On a stacker's mast, a loom of 12 mm diameter climbs to the sensors at the top. It needs a support between two cross ties, so that it can't swing into moving parts.

- Both ties have a flat rear face in one plane, with one M6 thread each, at heights 760 and 1,885 above the floor on one vertical line.
- The loom runs close to that line from 930 to 1,765 and must be held at least every 100 mm. A fitter chooses the places on site.
- The mast tilts by up to 5° and starts and stops gently. The support carries the loom only; nobody holds on to it.
- Width available: 50 mm.
- Damp indoor air.
- One per truck, 150 trucks a year.

A fitter needs many places to tie the loom, and the load is tiny, so a flat strip with a row of slots will do. Laser cutting makes all the slots in one pass from 3 mm S235 sheet, and zinc plating protects their many edges. A plastic duct would hide the loom and need more than two fixings.

- The strip is 32 mm wide and 1,157 mm long. Its two 6.6 mm holes are 1,125 mm apart, to meet the M6 threads.
- Between them lie 38 slots of 20 × 12 mm at a pitch of 28 mm. Cable ties pass through any of them, well inside the 100 mm limit.
- At each side of a slot 6 mm of steel remains, and 16 mm between slots.

Across its face the strip is limp over this length. That is acceptable because the loom hangs along it and nobody pulls on it.

The model, in CadQuery:

```python
"""Cable rail."""

import cadquery as cq

CLEAR = {3: 3.4, 4: 4.5, 5: 5.5, 6: 6.6, 8: 9, 12: 13.5, 16: 17, 20: 22}
SIDES = (1, -1)  # upper, lower
TIE = 40
TIE_Z = (215, 740)
UPPER_TIE = 80
UPPER_TIE_Z = 1845
DUCT = (32, 3)
DUCT_PITCH = 28

DUCT_SCREW_Z = (TIE_Z[1] + TIE / 2, UPPER_TIE_Z + UPPER_TIE / 2)

low, high = DUCT_SCREW_Z
rail = (
    cq.Workplane("XZ", origin=(0, 0, (low + high) / 2))
    .rect(DUCT[0], high - low + DUCT[0])
    .extrude(DUCT[1])
    .edges("|Y")
    .fillet(4)
    .pushPoints([(0, s * (high - low) / 2) for s in SIDES])
    .circle(CLEAR[6] / 2)
    .cutThruAll()
    .rarray(1, DUCT_PITCH, 1, int((high - low) / DUCT_PITCH) - 2)
    .slot2D(20, 12)
    .cutThruAll()
)

result = rail
```
